Cover the three live upper contacts of a 400 A fuse switch, and hold the steel plates that quench its arcs. x from the middle pole, y from the middle busbar, z from the bar faces.

- Contacts: x -67, 0, 67; y 41.4 to 66.4, but only from y 42.4 in front of z 78; they end behind z 91.
- Fuse blades: 6 thick, up to y 75. They swing out forward about y -115, z 72.
- Arc plates: four a pole, 1.52 thick, 24.5 wide, y 42 to 81, notched for the blade.
- Housing: side walls 205.6 apart inside, with catch windows 6 wide at y 76.5, z 68. Shroud seat at z 91. Phase walls at x ±33.5 end there, and rise to z 112 beside the fuses.
- Top end cover: two latches 8 wide at x ±44 grip behind the front face at y 71. Three flaps, 29 wide at x -67, 0, 67, stand at y 87.2 from z 92 to 108.8.
- Switch cover: fuse holders reach z 110.1. Seal wire passes in front of it at x ±86, y 77, z 132.5, through slots 3.4 wide.

A 12 mm finger must not reach the contacts. Fuse heat has to escape upward.

The face is a 2 mm plate from z 91 to 93, with three chutes rising to z 108.8. Each chute covers its whole contact, so the arc starts under the plates' legs. The four plates sit in grooves at a pitch of 3.1 and are pressed in from the top end; one slide forms all three chutes.

Blade slots are 7.9 wide at the front and narrow inward with the draft. A 6 mm blade passes and a 12 mm finger does not. At the top end each chute is open, 22.4 wide and 14.5 high, but the plates, 1.6 apart, stop a finger 6 mm in. The end cover's flaps shut these openings and turn the arc gas back. That cover also closes the housing above y 87: with it off, a finger gets in behind the face, 20.6 from the contacts, so they are guarded only while it is on.

PA6-GF30 V0 insulates near the arc, and its glass keeps the thin face stiff. Two legs snap into the side walls, so no screws are needed. Windows of 8.6 take the end cover's latches.

Toward the fuses, a wall with upright fins lets warm air through.

Two eyes, 3 thick with a 2 mm hole and a gusset, reach through the switch cover for the seal wire.

The model, in CadQuery:

```python
"""Upper shroud."""

from math import radians, tan
import cadquery as cq

SIDES = (-1, 1)
DRAFT = 0.6
HALF, PITCH, MID = 105, 67, 137
POLES = (-PITCH, 0, PITCH)
FUSE_L = 150
BLADE_Z = 64
RIM = 93
FLOOR = 40
CATCH_Y, CATCH_Z, CATCH = 76.5, (29, 57.5, 68, 88.5), (3, 6)
SHROUD_Z = 91
SHROUD_Y = (39.6, 87)
SHROUD_X = 101.8
BLADE_SLOT = 7.9
SHROUD_WALL, LOUVRE_X, LOUVRE = 1.9, (16.5, 22, 27.5, 32.5), (2.4, 6)
ARC_T = 1.52
ARC_W = 24.4
ARC_Y = (42, 81)
ARC_SEAT = 70
ARC_Z = [94.8 + 3.1 * n for n in range(4)]
CHUTE_Z = 108.8
SEAL_X, SEAL_Y, SEAL_Z = 86, 77, 132.5
LATCH_X, LATCH_Y, LATCH_W = 44, 71, 8
FRONT = 127


def pad(xs, ys, zs, along="z", draft=DRAFT):
    """A drafted block. Its sizes hold at the first value along z (or y), and it tapers toward the second."""
    if along == "z":
        (start, end), across = zs, ys
        plane = cq.Plane((sum(xs) / 2, sum(ys) / 2, start), (1, 0, 0), (0, 0, end - start))
    else:
        (start, end), across = ys, zs
        plane = cq.Plane((sum(xs) / 2, start, sum(zs) / 2), (1, 0, 0), (0, end - start, 0))
    return cq.Workplane(plane).rect(abs(xs[1] - xs[0]), abs(across[1] - across[0])).extrude(abs(end - start), taper=draft)


def block(xs, ys, zs):
    return pad(xs, ys, zs, draft=0)


def about(middle, width):
    return middle - width / 2, middle + width / 2


# face, louvred wall toward the fuses, snap legs, windows for the end cover
catch, depth = CATCH_Z[2] + CATCH[0] / 2 - 0.1, (SHROUD_Z, FLOOR + 3)
part = block((-SHROUD_X, SHROUD_X), SHROUD_Y, (SHROUD_Z, RIM))
for x in POLES:
    part = part.union(pad((x - LOUVRE_X[0], x + LOUVRE_X[0]), (SHROUD_Y[0], SHROUD_Y[0] + SHROUD_WALL), depth))
    for s in SIDES:
        for fin in LOUVRE_X if s * x > 0 else LOUVRE_X[:-1]:
            part = part.union(pad(about(x + s * fin, LOUVRE[0]), (SHROUD_Y[0], SHROUD_Y[0] + LOUVRE[1]), depth))

leg_band = pad((-MID, MID), about(CATCH_Y, CATCH[1] + 0.2), (RIM, FLOOR))
for s in SIDES:
    leg = [(s * x, z) for x, z in ((SHROUD_X, SHROUD_Z), (102.3, catch), (103.2, catch), (103.2, catch - 0.6), (102.2, catch - 2.6),
                                   (100.7, catch - 2.6), (SHROUD_X - 2, SHROUD_Z))]
    part = part.union(cq.Workplane("XZ").polyline(leg).close().extrude(MID, both=True).intersect(leg_band))
    part = part.cut(block(about(s * LATCH_X, LATCH_W + 0.6), (LATCH_Y - 4, LATCH_Y), (SHROUD_Z, RIM)))

flare = 2 * (SHROUD_Y[1] - ARC_SEAT) * tan(radians(DRAFT))
for x in POLES:  # arc chutes over the whole jaw; behind the plates the gas turns back into its pole's bay
    part = part.union(pad(about(x, ARC_W + 4.6), SHROUD_Y, (RIM, CHUTE_Z)))
    part = part.cut(pad(about(x, ARC_W - 2), (SHROUD_Y[1], ARC_Y[0]), (RIM - 0.7, CHUTE_Z - 2), "y"))
    for z in ARC_Z:
        part = part.cut(pad(about(x, ARC_W + flare), (SHROUD_Y[1], ARC_SEAT), about(z + ARC_T / 2, ARC_T + flare), "y"))
    part = part.cut(pad(about(x, BLADE_SLOT), (SHROUD_Y[0] - 2, FUSE_L / 2 + 1.5), (CHUTE_Z, BLADE_Z - 2)))
    part = part.cut(block(about(x, ARC_W - 3), (FUSE_L / 2, SHROUD_Y[1]), (SHROUD_Z, RIM)))

for s in SIDES:  # carry the phase walls on
    part = part.union(pad(about(s * PITCH / 2, 1.8), (SHROUD_Y[0], ARC_Y[1]), (RIM, CHUTE_Z)))

eye = (
    cq.Workplane("ZY")
    .moveTo(RIM, SEAL_Y - 4.5)
    .lineTo(SEAL_Z - 1, SEAL_Y - 3.8)
    .threePointArc((SEAL_Z + 2.6, SEAL_Y), (SEAL_Z - 1, SEAL_Y + 3.8))
    .lineTo(RIM, SEAL_Y + 4.5)
    .close()
    .extrude(HALF, both=True)
)
for s in SIDES:
    part = part.union(eye.intersect(pad(about(s * SEAL_X, 3), (-2 * MID, 2 * MID), (RIM, SEAL_Z + 5))))
    gusset = (
        cq.Workplane("XZ")
        .polyline([(s * SEAL_X, RIM), (s * (SEAL_X + 13), RIM), (s * SEAL_X, FRONT)])
        .close()
        .extrude(MID, both=True)
    )
    part = part.union(gusset.intersect(pad((-MID, MID), about(SEAL_Y, 2.4), (RIM, FRONT))))

seal_hole = cq.Workplane("ZY").center(SEAL_Z, SEAL_Y).circle(1).extrude(HALF, both=True)
result = part.cut(seal_hole)
```
